- Needed: 600 a year, four in each robot.
- A laser scanner stands on a flat sliding plate that is pulled out rearward for service and pushed back in blind. Each guide holds one edge of that plate near one of its ends.
- Datum: the plate's edge line, on the deck's top face; x away from the plate, y along the travel.
- Plate: 3.04 thick, underside 3.5 above the deck. Its corners are rounded by 10, which leads it in sideways. The scanner's body begins 6.5 in from the plate's edge and has to pass the rear guides.
- Deck: M4 threads at (9, ±15). Front and rear guides stand 330 apart, middle to middle.
- The scanner looks out from 25 above the deck, so guide and screw heads stay below that and must not glare.
- Load: about 5 N of plate and scanner, shared, plus driving shocks. Dry and indoors.

The plate has to find its groove unseen, so the mouths matter most. Over the last 12 mm at each end the groove opens from 3.34 to 7 high. Between them it leaves 0.3 over the plate and 0.3 beside its edge, enough to slide without rattling much.

The front mouths can't surely catch the plate as it is drawn now, with a square edge. While only the rear guides hold it, their play lets its front end drop by 0.3 / 36 × 282 = 2.4, and it bends by about 2 more under the scanner; so it comes to lie on the deck, 3.5 down, where a square edge would butt against the ledge's end, which is 1 high. A ledge that ran out to nothing would print ragged and break. So the plate's designer is asked for a 1.5 mm chamfer under its front end, carried round the corners: that reaches 0.5 above the ledge's end, and the plate climbs the ledge.

A groove with a funnel at both ends is awkward to mill but costs nothing extra in powder printing, and 600 small pieces don't justify a mould. Black PA12 slides well on metal and doesn't glare.

The block is 60 long and 9.5 high, well below the scanner's view. The ledge reaches 6 under the plate and carries it; the lip reaches 4 over it and only stops it lifting. Two 4.5 mm holes go straight down to the deck's threads. The guide is the same from both ends, so one shape fits all four places.

CAD program (build123d, mm):

```python
"""Lidar guide. A groove for the drawer's edge, which runs at x = 0; its mouths are funnels."""

from build123d import *

DOWN = (Align.CENTER, Align.CENTER, Align.MAX)
CUT = Mode.SUBTRACT
THIN_PLATE = 3.04
CLEAR = {3: 3.4, 4: 4.5, 5: 5.5, 6: 6.6, 8: 9}
GUIDE_L, GUIDE_H, GUIDE_LEDGE, GUIDE_UNDER, GUIDE_OVER, GUIDE_BACK, GUIDE_PLAY, GUIDE_RAMP = 60, 9.5, 3.5, 6, 4, 15, 0.3, 12
GUIDE_SCREWS = [(9, -15), (9, 15)]


def bores(plane, points, diameter, depth, above=0):
    """Holes that go down into the part from a plane."""
    with Locations(*(plane.location * Pos(x, y, above) for x, y in points)):
        Cylinder(diameter / 2, depth + above, align=DOWN, mode=CUT)


end, straight, roof = GUIDE_L / 2, GUIDE_L / 2 - GUIDE_RAMP, GUIDE_LEDGE + THIN_PLATE + GUIDE_PLAY
half = [(straight, GUIDE_LEDGE), (end, 1), (end, GUIDE_H - 1.5), (straight, roof)]  # the ledge's end stays below the 1.5 chamfer that is asked for under the plate's front end
with BuildPart() as part:
    with Locations((-GUIDE_UNDER, 0, 0)):
        Box(GUIDE_UNDER + GUIDE_BACK, GUIDE_L, GUIDE_H, align=(Align.MIN, Align.CENTER, Align.MIN))
    with BuildSketch(Plane.YZ.offset(GUIDE_PLAY)):
        Polygon(*half, *((-y, z) for y, z in half[::-1]), align=None)
    extrude(amount=-GUIDE_UNDER - GUIDE_PLAY, mode=CUT)
    with Locations((-GUIDE_OVER, 0, roof)):
        Box(GUIDE_UNDER, GUIDE_L, GUIDE_H, align=(Align.MAX, Align.CENTER, Align.MIN), mode=CUT)
    bores(Plane.XY.offset(GUIDE_H), GUIDE_SCREWS, CLEAR[4], GUIDE_H)

result = part.part
```
